Please design the plate that stops a quadcopter's four arms from swinging in a crash. It sits flat under the deck plate. Origin at the centre, x across, y along.

The arms lie on the 45 degree diagonals and slide in from outside. Along an arm's own axis, its root has a heel face 17.5 mm from the centre and a prong that runs in to 11 mm. The prong lies 3.1 to 6.5 mm off the axis, on the side toward the y axis, with 1.5 mm corner radii. At 24.5 mm the root is 7 mm wide on that side. An M3 screw holds each arm 26 mm from the centre, in a 3.1 mm hole.

M3 screws enter from below at (±10, ±25.5) and (0, ±13). Four more at (±10, ±10) carry the control boards and must stay put when the boards are off. Their heads are 1.65 mm high. Another plate lies 5 mm below the deck, and a strap 1.5 mm thick passes over it. A knock presses a prong sideways with up to 590 N. Yearly need: 500.

Of the 5 mm under the deck, the strap needs 1.5 mm and the heads 1.65 mm. A 3 mm sheet leaves 2 mm for either. It is carbon fibre and epoxy laminate, routed; plain phenolic serves for fit samples only.

Four slots follow the arm roots with 0.05 mm of play all round, so an arm slides in by hand yet turns only about half a degree, its screw hole's play included, before its prong bears. The shorter flank has about 3.5 mm of straight contact: 590 / (3.5 × 3) = 56 MPa. Each slot's outer flank runs on without narrowing, so that the arm's shoulder draws straight out.

The four board screws are threaded through the plate itself, which keeps them standing without nuts. The other six holes are 3.1 mm, close on their screws, to place the slots well. Ears reach out to the posts' screws, and an 18.4 x 11 mm window lightens the middle.

The model, in build123d:

```python
"""Lock plate. Screwed under the deck plate. Its four slots hold the arms' prongs on both flanks, and it is tapped for the stack screws."""

import math
from build123d import *

LOCK_T = 3
ARM_ANGLE = 45
CENTRE_SCREW_Y = 13
STANDOFF_X, STANDOFF_Y = 10, 25.5
STACK_PITCH = 20  # the control boards' M3 screws stand on a 20 x 20 mm square
M3 = 3
M3_CLOSE = 3.1
LEAD_IN = 0.3
ROOT_SHOULDER = 24.5
ROOT_W = 14
HEEL_X = 17.5
PRONG_END, PRONG_INNER, PRONG_OUTER = 11, 3.1, 6.5  # passes the stack screw's head into a slot of the lock plate
PRONG_R = 1.5
LOCK_WAIST, LOCK_WAIST_R = 15.5, 4  # the lock plate shows at the waist and as an ear under each standoff
LOCK_EAR = [(14.2, 24.2, 3), (14.2, 29.9, 4.4), (5.7, 29.9, 3.8), (5.7, 20.5, 2)]  # its root keeps outside the slot's flank, so that an arm draws straight out
LOCK_WINDOW_W, LOCK_WINDOW_L, LOCK_WINDOW_R = 18.4, 11, 2
SOCKET_PLAY = 0.05  # round each prong and heel


def quarters(x, y):
    return [(x, y), (-x, y), (-x, -y), (x, -y)]


def on_arm(along, across=0):
    """A point of the arm that lies on +x and +y, in the plate's plan."""
    return tuple(Vector(along, across).rotate(Axis.Z, ARM_ANGLE))[:2]


CENTRE_SCREWS = [(0, CENTRE_SCREW_Y), (0, -CENTRE_SCREW_Y)]
STANDOFFS = quarters(STANDOFF_X, STANDOFF_Y)
STACK = quarters(STACK_PITCH / 2, STACK_PITCH / 2)


def both_sides(half):
    """The corners of a half on +x, then those of its mirror image."""
    return half + [(-x, *rest) for x, *rest in reversed(half) if x]


def four_sides(quarter):
    return both_sides([(x, -y, r) for x, y, r in reversed(quarter)] + quarter)


def outline(corners):
    """A face with straight sides, each corner rounded to its own radius."""
    with BuildSketch(mode=Mode.PRIVATE) as shape:
        Polygon(*[c[:2] for c in corners], align=None)
        for x, y, radius in corners:
            if radius:
                fillet(shape.vertices().sort_by_distance((x, y))[0], radius)
    face = shape.face()
    return face if face.normal_at().Z > 0 else -face


def mouths(part, places, z):
    """The edges of the round holes at these places, on the face at this height."""
    return [e for e in part.edges().filter_by(GeomType.CIRCLE) if any((e.arc_center - Vector(x, y, z)).length < 0.01 for x, y in places)]


end, heel, inner = PRONG_END - SOCKET_PLAY, HEEL_X - SOCKET_PLAY, PRONG_INNER - SOCKET_PLAY
waist = heel - LOCK_WAIST / math.cos(math.radians(ARM_ANGLE))
corners = [(heel, waist, LOCK_WAIST_R), (heel, inner, PRONG_R), (end, inner, PRONG_R),
           (end, PRONG_OUTER + SOCKET_PLAY, PRONG_R), (ROOT_SHOULDER, ROOT_W / 2 + SOCKET_PLAY, 0)]
socket = [(*on_arm(x, y), r) for x, y, r in corners]
with BuildPart() as plate:
    with BuildSketch():
        add(outline(four_sides(socket + LOCK_EAR)))
        RectangleRounded(LOCK_WINDOW_W, LOCK_WINDOW_L, LOCK_WINDOW_R, mode=Mode.SUBTRACT)
    extrude(amount=LOCK_T)
    with Locations(*STANDOFFS, *CENTRE_SCREWS):
        Hole(M3_CLOSE / 2)
    with Locations(*STACK):
        Hole(M3 / 2)
    chamfer(mouths(plate, STANDOFFS + CENTRE_SCREWS + STACK, 0), LEAD_IN)

result = plate.part
```
